- Closes a vacuum chamber in the top of a gripper's cup plate. Datum: the plate's centre, with this half toward -x.
- Chamber: x -22.5 to -219, y ±71, with a seal cord 3 mm outside its edge. Both go round the columns, the key's ways and the screws at (-54, ±20), which stay outside the vacuum. The screws at (-96.5, ±19) pass through 16 mm islands in the chamber, each with its own O-ring under the lid. Posts of 12 mm at (-135 and -177, ±35.5) reach the lid.
- M4 screws at (-65, -135 and -205, ±80), (-227, ±35.5), (-54, ±20), (-11.5, ±35.5), (-19.5, ±76.5), (-96.5, ±19).
- Columns up to 18.5 mm across corners pass at (-57.5, ±57.5), and a key needing 9 mm at (-34.6, ±20).
- Suction port, 9 mm, at (-96.5, 0).
- Cover bosses, 11.5 mm across, stand on the plate at (-227.5, ±81).
- Load: 90 kPa of vacuum.
- Room: x 0 to -234, y ±86.
- Yearly need: 200.

This is a flat cover with many holes, so it is laser-cut from sheet and needs no tooling or bends. I choose 2 mm 5052-H32.

The vacuum presses it inward. The posts cut the clear span across the middle from 142 to 59 mm. A strip of that length, simply supported, sees 0.09 x 59² / 8 = 39 N mm per mm of width. Over 0.67 mm³ per mm that is 59 MPa, well below the sheet's yield of about 190, and it sags about 0.3 mm.

The outline is 228 x 170 mm and starts 4 mm from the middle. Its two outer corners are cut off by 19 mm, which leaves 1.7 mm to the cover bosses. Screw holes are 4.5 mm. The column holes are 19.5 mm, so even the stoutest column has 0.5 mm all round.

CAD program (build123d, mm):

```python
"""Zone 1 lid."""

import math
from build123d import *

M4_CLEAR = 4.5
LEAD = 0.5  # added to the diameter of the key's holes
PITCH_Y = 71
ACCESS_D = 9
BAY_X = 54
ISLAND_X = 96.5
ISLAND_Y = 19
LID_T, LID_X0, LID_X1, LID_Y, LID_CORNER, LID_R, LID_SUPPORT_D = 2, 4, 232, 85, 19, 3, 19.5
LID_SCREW_X, LID_SCREW_PITCH, LID_SCREW_Y, LID_SCREW_END = 65, 70, 80, 227
SEAM_SCREW = (19.5, 76.5)
EJECTOR_Y = 12
SUPPORT_XY = 57.5
ROBOT_PCD = 80
ROBOT_ANGLES = (30, 150, 210, 330)
BLOCK_X = 102
SUCTION_X = -15
DUCT_W = 8
DUCT_SLOT = 8
BLOCK_PIN_X = 46
PORT_X = -ISLAND_X
PORT_D = 9
VALVE_PORT_X = 5
SUCTION_VALVE_X = SUPPORT_XY - BLOCK_X
FEED_X = SUCTION_VALVE_X - VALVE_PORT_X
STANDOFF_X = 11.5
SIDES = (-1, 1)


def sin(degrees):
    return math.sin(math.radians(degrees))


def cos(degrees):
    return math.cos(math.radians(degrees))


def polar(radius, angles):
    return [(radius * cos(a), radius * sin(a)) for a in angles]


def quartet(x, y):
    return [(x, -y), (x, y), (-x, y), (-x, -y)]


SUPPORTS = quartet(SUPPORT_XY, SUPPORT_XY)
ISLANDS = quartet(ISLAND_X, ISLAND_Y)
STANDOFFS = quartet(STANDOFF_X, PITCH_Y / 2)
SEAM_SCREWS = quartet(*SEAM_SCREW)
ROBOT_SCREWS = polar(ROBOT_PCD / 2, ROBOT_ANGLES)
BAY_Y = ROBOT_SCREWS[0][1]
LID_SCREWS = [*(p for k in range(3) for p in quartet(LID_SCREW_X + k * LID_SCREW_PITCH, LID_SCREW_Y)), *quartet(LID_SCREW_END, PITCH_Y / 2), *quartet(BAY_X, BAY_Y)[2:]]
BLOCK_SCREWS, BLOCK_PINS = [ISLANDS[0], (BAY_X, BAY_Y), *ISLANDS[2:]], [ISLANDS[1], (BLOCK_PIN_X, BAY_Y)]  # screws and pins of the blocks that stand on the two lids


def lid_outline(zone):
    """A lid with its screw holes; zone 1 lies toward -x and zone 2 toward +x."""
    way, duct = SIDES[zone - 1], duct_outline(zone)
    with BuildSketch() as lid:
        with Locations((way * (LID_X0 + LID_X1) / 2, 0)):
            Rectangle(LID_X1 - LID_X0, 2 * LID_Y)
        chamfer([v for v in lid.vertices() if abs(v.X) > LID_X0 + 1], LID_CORNER)  # room for the cover's bosses
        fillet(lid.vertices(), LID_R)
        for places, d in ((LID_SCREWS + STANDOFFS + SEAM_SCREWS + BLOCK_SCREWS + BLOCK_PINS, M4_CLEAR), (ROBOT_SCREWS, ACCESS_D + LEAD), (SUPPORTS, LID_SUPPORT_D)):
            with Locations([p for p in places if p[0] * way > 0]):
                Circle(d / 2, mode=Mode.SUBTRACT)
        if zone == 1:
            with Locations((PORT_X, 0)):
                Circle(PORT_D / 2, mode=Mode.SUBTRACT)
        else:
            with Locations((BLOCK_X, 0)):
                add(duct, mode=Mode.SUBTRACT)
    return lid.sketch


def duct_outline(zone):
    """The air duct above a lid; only zone 2's is cut through its lid, and zone 1's is not used here."""
    with BuildSketch() as duct:
        if zone == 2:
            with Locations((SUCTION_X, EJECTOR_Y - DUCT_SLOT / 2)):
                SlotCenterToCenter(DUCT_SLOT, DUCT_W, rotation=90)
        else:
            with BuildLine() as middle:
                Line((SUCTION_X, -EJECTOR_Y), (FEED_X, -EJECTOR_Y))
                CenterArc((FEED_X, 0), EJECTOR_Y, 180, 90)
            SlotArc(middle.wire(), DUCT_W)
    return duct.sketch


zone = 1

outline = lid_outline(zone)
with BuildPart() as sheet:
    extrude(outline, amount=LID_T)

result = sheet.part
```
